Four of these, 1,200 a year, hold the inlet louver of a cryopump to the inside of its copper radiation shield and carry the louver's heat into it, up to 4 W each at about 80 K. The shield wall has an inside radius of 137.1 mm; measured up from its lower rim, the top of each louver arm lies at 9.0 mm with 0.2 mm indium foil on it, and the arm is 10 mm wide, ends at 136 mm radius and takes an M4 screw from below at 131 mm radius, which reaches 12.6 mm beyond the foil. Pumped gas enters through the open ring between 105.5 mm radius and the wall, so little of it may be blocked, and in this high vacuum no pocket may trap gas.

A short, solid block of copper does both jobs, since the louver weighs little and heat is what counts. Oxygen-free copper matches the shield, so the two can be brazed together and then nickel plated as one. The block is milled from flat bar.

Its back is curved to the shield's 137.1 mm radius, which keeps the braze gap even over a face 20 mm wide and 13 mm high. With 4 W flowing about 6 mm through that section, the drop is 4 × 0.006 / (500 × 2.6e-4) = 0.2 K.

The front is at 125 mm radius, which puts the M4 thread near the middle with about 4 mm of copper before and behind it. The thread runs through the full 13 mm: the screw stays inside, and the open top lets gas out. Seen from the inlet, each block covers 2.4 cm², about 1% of the 241 cm² ring.

The part in build123d (millimetres):

```python
"""Lug. Z = 0 is its underside, on the foil, 9.2 mm above the shield's lower rim; the origin is on the screw's axis, and the shield's axis is at x = -131."""

from build123d import *

SHIELD_D = 278
SHIELD_T = 1.9
SHIELD_R = SHIELD_D / 2 - SHIELD_T
LOUVER_SCREW_R = 131
LUG_W = 20
LUG_H = 13
LUG_R = 125


def rod(d, z0, z1, mode=Mode.ADD):
    with Locations((0, 0, (z0 + z1) / 2)):
        Cylinder(d / 2, abs(z1 - z0), mode=mode)


def bore(d, z0, z1):
    rod(d, z0, z1, Mode.SUBTRACT)


with BuildPart() as lug:
    with BuildSketch():
        with Locations((LUG_R - LOUVER_SCREW_R, 0)):
            Rectangle(LUG_W, LUG_W, align=(Align.MIN, Align.CENTER))
        with Locations((-LOUVER_SCREW_R, 0)):
            Circle(SHIELD_R, mode=Mode.INTERSECT)
    extrude(amount=LUG_H)
    bore(4, 0, LUG_H)

result = lug.part
```
